A landing leg hangs from a drone's arm in a two-piece bracket split on the vertical plane through both tubes. Design the half on the left, seen looking outward.

Datum: where the two tube axes cross. Both tubes are 16 mm outside. The arm is level and runs through. The leg leans 13 degrees outward, starts 12 mm down its axis and has a 5 mm hole, square to the split, 33.5 mm down. The opposite half has M3 holes 11.5 mm above the arm's axis, at 14.5 mm inboard and 9.1 mm outboard, and 33 mm down the leg, 11.5 mm to each side. Each screw pulls 333 N.

Users slide and turn the bracket on the arm, which has no holes here. Once tightened it must resist 20 N sideways at the foot, 225 mm below. Landing puts 51.5 N upward on the foot. The leg must never drop out. Temperatures reach 60 °C; 480 a year.

Friction alone must hold 20 N × 225 mm = 4.5 N m on the arm. By balance of moments about 750 N of the screws' pull reaches it. On a plain round seat, with friction of 0.25, that gives 3 to 4 N m, too little. So a 14 mm band along the seat's crown is relieved by 0.3 mm. The tube wedges between two lands at 61 degrees, which doubles the force and gives about 6 N m when new. Creep will lower it, so the grip must be tested.

The leg ends on a shoulder that passes landing load into the arm. A 4.8 mm peg in its cross hole keeps it in.

The split face stands back 0.8 mm, so that only the tubes are gripped. Two 12 mm windows lie inside the relieved bands, where they save weight and cost no grip. The cheek is printed in ABS on its outer face, so landing loads run along the layers.

CAD program (FreeCAD, mm):

```python
"""Left cheek. The half of a leg bracket on +y of the arm's axis X. The leg is pegged; the arm is not, so that the stance can be set."""

import FreeCAD as App
import Part
from FreeCAD import Vector
from math import cos, radians, sin, tan

LEG_LEAN = 13
TUBE_D = 16
LEG_START = 12  # from the arm's axis
CLAMP_GAP = 1.6
RELIEF_DEPTH = 0.3  # in a leg bracket a seat's crown stands clear, so that the tube wedges between two lands as in a vee
CHEEK_RELIEF = 14  # between the lands
PEG_D, PEG_TIP, PEG_CHAMFER = 4.8, 6, 0.4  # a peg in each half clocks the tube and keeps it in; its tip is so far from the tube's axis
LEAD_IN = 0.5
BED_CHAMFER = 0.4
PRINTED_HOLE_D, PRINTED_MOUTH_D = 3.4, 4.2  # M3 clearance and its lead-in
SCREW_SPAN = 23  # across a tube
BRACKET_LENGTH, BRACKET_WIDTH, BRACKET_ROUND = 31, 32, 3
BRACKET_TOP = 15.5  # above the arm's axis
BRACKET_DROP = 37  # along the leg
BRACKET_MARGIN = (BRACKET_LENGTH - SCREW_SPAN) / 2
CHEEK_WINDOW_D = 12
CHEEK_WINDOW_PITCH = 24
LEG_PEG = 33.5  # down the leg
LEAN = radians(LEG_LEAN)


def on_leg(down, out=0):
    """(x, z) in a bracket: so far down the leg, and so far outward of its axis."""
    return down * sin(LEAN) + out * cos(LEAN), -down * cos(LEAN) + out * sin(LEAN)


def over_arm(up, out):
    """(x, z) in a bracket: so high above the arm's axis, and so far outward of the leg's."""
    return -up * tan(LEAN) + out / cos(LEAN), up


BRACKET_SCREWS = [
    *(over_arm(BRACKET_TOP - BRACKET_MARGIN, side * SCREW_SPAN / 2) for side in (-1, 1)),
    *(on_leg(BRACKET_DROP - BRACKET_MARGIN, side * SCREW_SPAN / 2) for side in (-1, 1)),
]


def seat_relief(width, start, length):
    """The bar along Z that is taken out of a seat's crown, which lies on Y."""
    bar = Part.makeCylinder(TUBE_D / 2 + RELIEF_DEPTH, length, Vector(0, 0, start))
    return bar.common(Part.makeBox(width, 2 * TUBE_D, length, Vector(-width / 2, -TUBE_D, start)))


def seat_peg():
    """It stands on the crown of a seat that lies under the tube's axis."""
    foot = -TUBE_D / 2 - 2 * RELIEF_DEPTH
    shoulder = -PEG_TIP - PEG_CHAMFER
    shank = Part.makeCylinder(PEG_D / 2, shoulder - foot, Vector(0, 0, foot))
    tip = Part.makeCone(PEG_D / 2, PEG_D / 2 - PEG_CHAMFER, PEG_CHAMFER, Vector(0, 0, shoulder))
    return shank.fuse(tip)


half, r, down = BRACKET_LENGTH / 2, TUBE_D / 2, Vector(sin(LEAN), 0, -cos(LEAN))
origin, X, Y = Vector(0, 0, 0), Vector(1, 0, 0), Vector(0, 1, 0)

corners = [on_leg(BRACKET_DROP, -half), on_leg(BRACKET_DROP, half), over_arm(BRACKET_TOP, half), over_arm(BRACKET_TOP, -half)]
side = Part.makePolygon([Vector(x, CLAMP_GAP / 2, z) for x, z in corners + corners[:1]])
cheek = Part.Face(side).extrude(Y * ((BRACKET_WIDTH - CLAMP_GAP) / 2))
cheek = cheek.makeFillet(BRACKET_ROUND, [e for e in cheek.Edges if e.BoundBox.YLength > 1])
for x, z in (on_leg(0), on_leg(CHEEK_WINDOW_PITCH)):
    cheek = cheek.cut(Part.makeCylinder(CHEEK_WINDOW_D / 2, BRACKET_WIDTH, Vector(x, -BRACKET_WIDTH / 4, z), Y))
cheek = cheek.makeChamfer(BED_CHAMFER, [e for e in cheek.Edges if e.CenterOfMass.y > BRACKET_WIDTH / 2 - 0.01])

# the arm's seat
cheek = cheek.cut(Part.makeCylinder(r, 2 * BRACKET_LENGTH, Vector(-BRACKET_LENGTH, 0, 0), X))
cheek = cheek.makeChamfer(LEAD_IN, [e for e in cheek.Edges if isinstance(e.Curve, Part.Ellipse)])
cheek = cheek.cut(seat_relief(CHEEK_RELIEF, -BRACKET_LENGTH, 2 * BRACKET_LENGTH).rotated(origin, Y, 90))

# the leg's seat
profile = [on_leg(BRACKET_DROP), on_leg(BRACKET_DROP, r + LEAD_IN), on_leg(BRACKET_DROP - LEAD_IN, r), on_leg(LEG_START, r), on_leg(LEG_START)]
seat = Part.makePolygon([Vector(x, 0, z) for x, z in profile + profile[:1]])
cheek = cheek.cut(Part.Face(seat).revolve(origin, down, 360))
cheek = cheek.cut(seat_relief(CHEEK_RELIEF, LEG_START, BRACKET_DROP).rotated(origin, Y, 180 - LEG_LEAN))

x, z = on_leg(LEG_PEG)
peg = seat_peg().transformed(App.Placement(Vector(x, 0, z), App.Rotation(X, 90)).toMatrix())
cheek = cheek.fuse(peg).removeSplitter()

for x, z in BRACKET_SCREWS:
    mouth = Vector(x, CLAMP_GAP / 2, z)
    cheek = cheek.cut(Part.makeCylinder(PRINTED_HOLE_D / 2, BRACKET_WIDTH, mouth, Y))
    cheek = cheek.cut(Part.makeCone(PRINTED_MOUTH_D / 2, 0, PRINTED_MOUTH_D / 2, mouth, Y))

result = cheek.removeSplitter()
Part.show(result)
```
